In the upper left corner of a slide-processing chamber stands a lift motor. This part shuts the motor's upper end and its plug off from the chamber, at the front and right.

Datum: the corner of left panel, rear wall and roof. X runs right, F forward from the wall, D down.
- Motor: X 1 to 43, F 31 to 73, D 3 to 37. Its plug reaches X 49. The lead comes through the wall in a bush at X 32.5 to 59.5, D 6.5 to 19.5; keep clear of it.
- Two M3 screws come through the wall from behind at X 66, D 10 and 20.
- A removable floor plate at D 25 closes the underside in front of the motor, from X 6 on, and right of X 49; behind the motor it stays open. Its two M3 screws come from below at X 63, F 39.5 and 65.5.
- A door post stands at F 82, from X 0 to 21; stay behind it.
- The plug must be reachable with the floor off.
- Only its own weight and the floor's; solvent vapour.
- 250 a year.

Left panel, wall and roof already close three sides, so one folded strip can do the rest: a front, a right side and a flange back along the wall. I cut it from 2 mm DC01, bend it and powder-coat it. At 250 a year no press tool is worth buying.

The strip is 23 mm high, from 2 mm under the roof down to the floor plate. Its front stands at F 77 to 79, which leaves 4 mm to the motor and 3 mm to the door post. It starts at X 6; the 6 mm left open beside the left panel lie behind the door post, so from the front only the 3 mm slot there leads to them. From below they stay open, as the floor plate starts at X 6 too. With the floor off, 30 mm stay open between the flange that carries it and the flange on the wall, so fingers can get at the plug from below.

The screws come from behind and below, where no nut could be held, so the flanges carry M3 clinch nuts. The floor's flange is 41 mm long and folds inward from the lower edge of the right wall. A 1 mm slit at each end, 4 mm high, frees its bend.

The part in build123d (millimetres):

```python
"""Motor shroud.

The program has its origin at the machine's lower front left corner, with y to the rear and z up:
x = X + 2, y = 312 - F, z = 635 - D."""

import math
from dataclasses import dataclass
from build123d import *

RIGHT = (1, 0, 0)
REAR = (0, 1, 0)
UP = (0, 0, 1)
DOWN = (0, 0, -1)
CUT = Mode.SUBTRACT
HERE = Location()


def frame(origin, z_dir, x_dir=None):
    return Location(Plane(origin=origin, x_dir=x_dir, z_dir=z_dir))


def about(middle, size):
    return middle - size / 2, middle + size / 2


def mid(span):
    return (span[0] + span[1]) / 2


SHEET = 2
WALL_Y = 312
SHROUD_X = (8, 79)
SHROUD_Y = 233
SHROUD_Z = (610, 633)
SHROUD_FLANGE_Y = (239, 280)
PLANES = {"x": (Plane.YZ, RIGHT), "y": (Plane.XZ, REAR), "z": (Plane.XY, UP)}  # sketches are in (y, z), (x, z) and (x, y)


def pull(sketch, axis, span, mode, at):
    plane, way = PLANES[axis]
    placed = at * Pos(Vector(way) * span[0]) * Location(plane) * sketch
    extrude(placed, amount=span[1] - span[0], dir=(at * Pos(way)).position - at.position, mode=mode)


def outline(corners):
    """A polygon; a third number rounds its corner."""
    with BuildSketch() as sketch:
        Polygon(*(c[:2] for c in corners), align=None)
        for u, v, radius in (c for c in corners if len(c) > 2 and c[2]):
            fillet(sketch.vertices().sort_by_distance((u, v))[0], radius)
    return sketch.sketch


def prism(axis, span, corners, mode=Mode.ADD, at=HERE):
    pull(outline(corners), axis, span, mode, at)


def block(x, y, z, r=0, axis="z", mode=Mode.ADD, at=HERE):
    """A box, its edges along the axis rounded by r."""
    u, v, span = {"x": (y, z, x), "y": (x, z, y), "z": (x, y, z)}[axis]
    prism(axis, span, [(u[0], v[0], r), (u[1], v[0], r), (u[1], v[1], r), (u[0], v[1], r)], mode, at)


def turned(profile, mode=Mode.ADD, at=HERE):
    """A profile of (diameter, z) revolved about Z."""
    section = at * Location(Plane.XZ) * outline([(d / 2, *rest) for d, *rest in profile])
    revolve(section, build_axis(at), mode=mode)


def build_axis(at):
    return Axis(at.position, (at * Pos(UP)).position - at.position)


def folded(axis, span, path, t=SHEET, r=None, at=HERE):
    """Sheet bent along a path, with inside radius r; the metal lies to the left of the path, or to the right if t is negative."""
    r, points = r or abs(t), [Vector(p) for p in path]
    ways = [(b - a).normalized() for a, b in zip(points, points[1:])]
    near, far = [], []
    for point, before, after in zip(points, ways[:1] + ways, ways + ways[-1:]):
        turn = before.cross(after).Z * t
        moved = point + Vector(UP).cross(before + after) * (t / (1 + before.dot(after)))
        radii = (0, 0) if abs(turn) < 1e-9 else (r + abs(t), r) if turn > 0 else (r, r + abs(t))
        near.append((point.X, point.Y, radii[0]))
        far.append((moved.X, moved.Y, radii[1]))
    prism(axis, span, near + far[::-1], at=at)


PITCH = {2.5: 0.45, 3: 0.5, 4: 0.7, 5: 0.8, 6: 1, 8: 1.25}
CLEARANCE = {2.5: 2.9, 2.9: 3.4, 3: 3.4, 4: 4.5, 5: 5.5, 6: 6.6}
CLINCH = {3: (4.2, 6.3, 1.5), 4: (5.4, 7.9, 2)}  # shank, body and height of the nut


@dataclass
class Screws:
    """Like screws. heads: where they bear; way: where the driver comes from; grip: what they pass before the thread."""
    kind: str
    d: float
    length: float
    way: tuple
    heads: list
    grip: float = 0

    @property
    def name(self):
        return f"{self.kind} screw {'' if self.kind == 'Tapping' else 'M'}{self.d:g}x{self.length:g}"

    @property
    def places(self):
        return [frame(head, self.way) for head in self.heads]

    def moved(self, *places):
        way = (places[0] * Pos(self.way)).position - places[0].position
        return Screws(self.kind, self.d, self.length, tuple(way), [tuple((p * Pos(h)).position) for p in places for h in self.heads], self.grip)

    def cut(self, profile):
        with BuildPart() as tool:
            turned([(0, profile[0][1]), *profile, (0, profile[-1][1])])
        add([place * tool.part.solid() for place in self.places], mode=CUT)

    def clear(self, counterbore=0):
        """Clearance holes through the grip, countersunk or counterbored for the head."""
        hole, head = CLEARANCE[self.d], 2.24 * self.d
        if self.kind == "Sunk":
            self.cut([(head, 0), (hole, (hole - head) / 2), (hole, -self.grip)])
        elif counterbore:
            self.cut([(2 * self.d + 0.5, counterbore), (2 * self.d + 0.5, 0), (hole, 0), (hole, -self.grip)])
        else:
            self.cut([(hole, 0.2), (hole, -self.grip)])

    def tap(self, depth=None):
        """Tapped holes: so deep, or blind with room for the tap past the screw's tip."""
        end = self.grip + depth if depth else self.length + math.ceil(4 * PITCH[self.d])
        self.cut([(self.d, -self.grip), (self.d, -end)])

    def clinch(self, t=SHEET):
        """Holes for the clinch nuts that carry the thread in thin sheet."""
        shank = CLINCH[self.d][0]
        self.cut([(shank, -self.grip), (shank, -self.grip - t)])

    def threads(self, depth):
        """The tapped holes that a bought unit has for these screws."""
        return [{"male": False, "d": self.d, "pitch": PITCH[self.d], "from": list(Vector(h) - Vector(self.way) * self.grip),
                 "to": list(Vector(h) - Vector(self.way) * (self.grip + depth))} for h in self.heads]


SHROUD_SCREWS = Screws("Pan", 3, 6, REAR, [(SHROUD_X[1] - 11, WALL_Y + SHEET, z) for z in about(mid(SHROUD_Z) - 1.5, 10)], SHEET)
SHROUD_FLOOR_SCREWS = Screws("Pan", 3, 6, DOWN, [(SHROUD_X[1] - 14, y, SHROUD_Z[0] - SHEET) for y in about(mid(SHROUD_FLANGE_Y), 26)], SHEET)

with BuildPart() as shroud:
    (x0, x1), (y0, y1), low = SHROUD_X, SHROUD_FLANGE_Y, SHROUD_Z[0]
    folded("z", SHROUD_Z, [(x0, SHROUD_Y), (x1, SHROUD_Y), (x1, WALL_Y), (x1 - 17, WALL_Y)])
    block((x1 - SHEET, x1), (y0 - 1, y1 + 1), (low, low + 2 * SHEET), mode=CUT)
    folded("y", SHROUD_FLANGE_Y, [(x1 - 22, low), (x1, low), (x1, low + 15)])
    SHROUD_SCREWS.clinch()
    SHROUD_FLOOR_SCREWS.clinch()

result = shroud.part
```
